Each side of two rails in a spectrophotometer's screen slide needs a bearing between the rail's head and the T-slot of a 50 mm long aluminium block, which makes 12,000 a year. Measured from the rail's seat and middle, the head is 17 mm wide and lies from 8 to 11 mm deep, on a 10 mm wide stem; the slot is 19.2 mm wide from 5.7 to 12 mm deep, with inner corners of 0.4 mm radius and a 10.6 mm wide mouth, and M3 set screws come through its lip 7.5 mm from the middle, at 0 and ±22 mm along the block. Play must be adjustable to nothing while the screen still slides by hand under 5 N without grease, one bearing takes up to 55 N when the screen is tapped, and the block's own ends must meet the end stops.

Sliding dry at a light, steady drag points to PTFE. All four pieces share one profile, extruded from paste as a long channel, sintered and sawn to 49.6 mm. That is 0.2 mm short of the block at each end, so the aluminium meets the stops.

The channel wraps one edge of the rail's head. It is 1 mm thick below the head and beside it, with 0.1 mm of side play. The leg above the head is 2 mm thick and has 0.3 mm of room under the slot's lip. It is the gib: three set screws press it down until the play square to the rail's seat is gone. Sideways they do nothing: alone, they would leave 0.1 mm at each edge of the head, 0.2 mm in all, and a shim behind the liner would close that only to the nearest thickness. So the block's designer is asked for three more M3 set screws in each slot, 3 mm long and flat-ended, through the side wall on the block's outside, which is 2.4 mm thick. They sit 9.5 mm from the rail's seat, at 0 and ±22 mm along the block, and press the side of one liner against the edge of the head until this play is gone too. Until the block has them, the slide misses the need there. They are set first, with the gib's screws slack, because the liner moves in by up to 0.2 mm. The gib's screws widen from 2 mm at their flat ends to 3 mm at the rims of their dimples, so after this move their bevels meet one side of the rim up to 0.2 mm above the floor. Each is therefore driven once down to the floor, which presses the soft PTFE aside, then slackened and set, and the side screws are checked again.

The gib's screws sit in dimples 3 mm wide and 0.5 mm deep, which leave 1.5 mm of PTFE under them and stop the liner from creeping out endwise. The outer corners are rounded to 0.5 mm, to seat fully in the slot's 0.4 mm corners.

On the leg below the head, which the slot backs all along, the worst load spreads to 55/(49.6 × 3.2) = 0.35 MPa, which is low for PTFE. The gib has only the three screws behind it, whose flat ends are 2 mm wide: 55/(3 × 3.14) = 5.8 MPa. PTFE bears that for the moment of a tap but creeps under a lasting load, so the screws must be set no tighter than the play asks, and set again if it returns. The same goes for the side screws.

CAD program (build123d, mm):

```python
"""Slide liner. A PTFE channel round one edge of a rail's head. Its thick leg is the gib: three set screws close it on the head, and keep the liner in place by its dimples.."""

from functools import cache
from math import radians, tan
from build123d import *

CUT = Mode.SUBTRACT
RAIL_W = 17
RAIL_H = 11
RAIL_HEAD = 3
RAIL_STEM = 10
PLAY = 0.3
LINER_L = 49.6
LINER_T = 1
GIB_T = 2
SIDE_PLAY = 0.1  # at each edge of the head, until the screws in the slot's side wall close it
DIMPLE = 0.5
GIB_SCREWS = [(x, 7.5) for x in (-22, 0, 22)]
GIB_TOP = RAIL_HEAD - RAIL_H + GIB_T


def pins(spots, d, z0, z1, draft=0, on=Location(), mode=Mode.ADD):
    """A round boss or hole at each spot, d across at z0."""
    length, base = abs(z1 - z0), (Align.CENTER, Align.CENTER, Align.MIN)
    with Locations(*[on * Pos(*spot, z0) * Rot(0 if z1 > z0 else 180, 0, 0) for spot in spots]):
        if draft:
            return Cone(d / 2, d / 2 - length * tan(radians(draft)), length, align=base, mode=mode)
        return Cylinder(d / 2, length, align=base, mode=mode)


def holes(spots, d, z0, z1, draft=0, on=Location()):
    return pins(spots, d, z0, z1, draft, on, CUT)


def prism(plane, points, start, end, r=0, mode=Mode.ADD):
    """A polygon on the plane, extruded along its normal."""
    with BuildSketch(plane.offset(start)) as outline:
        Polygon(*points, align=None)
        if r:
            fillet(outline.vertices(), r)
    return extrude(outline.sketch.face(), end - start, dir=plane.z_dir, mode=mode)


JAW_STEM = RAIL_STEM / 2 + PLAY
JAW_HEAD = RAIL_W / 2 + SIDE_PLAY + LINER_T
JAW_FLOOR = -RAIL_H - LINER_T


@cache
def liner_profile():
    edge, under = JAW_HEAD - LINER_T, RAIL_HEAD - RAIL_H
    with BuildPart() as piece:
        prism(Plane.YZ, [(JAW_STEM, JAW_FLOOR), (JAW_HEAD, JAW_FLOOR), (JAW_HEAD, GIB_TOP), (JAW_STEM, GIB_TOP), (JAW_STEM, under), (edge, under), (edge, -RAIL_H), (JAW_STEM, -RAIL_H)], -LINER_L / 2, LINER_L / 2)
        fillet(piece.edges().filter_by(Axis.X).group_by(Axis.Y)[-1], 0.5)
    return piece.part


with BuildPart() as piece:
    add(liner_profile())
    holes(GIB_SCREWS, 3, GIB_TOP, GIB_TOP - DIMPLE)

result = piece.part
```
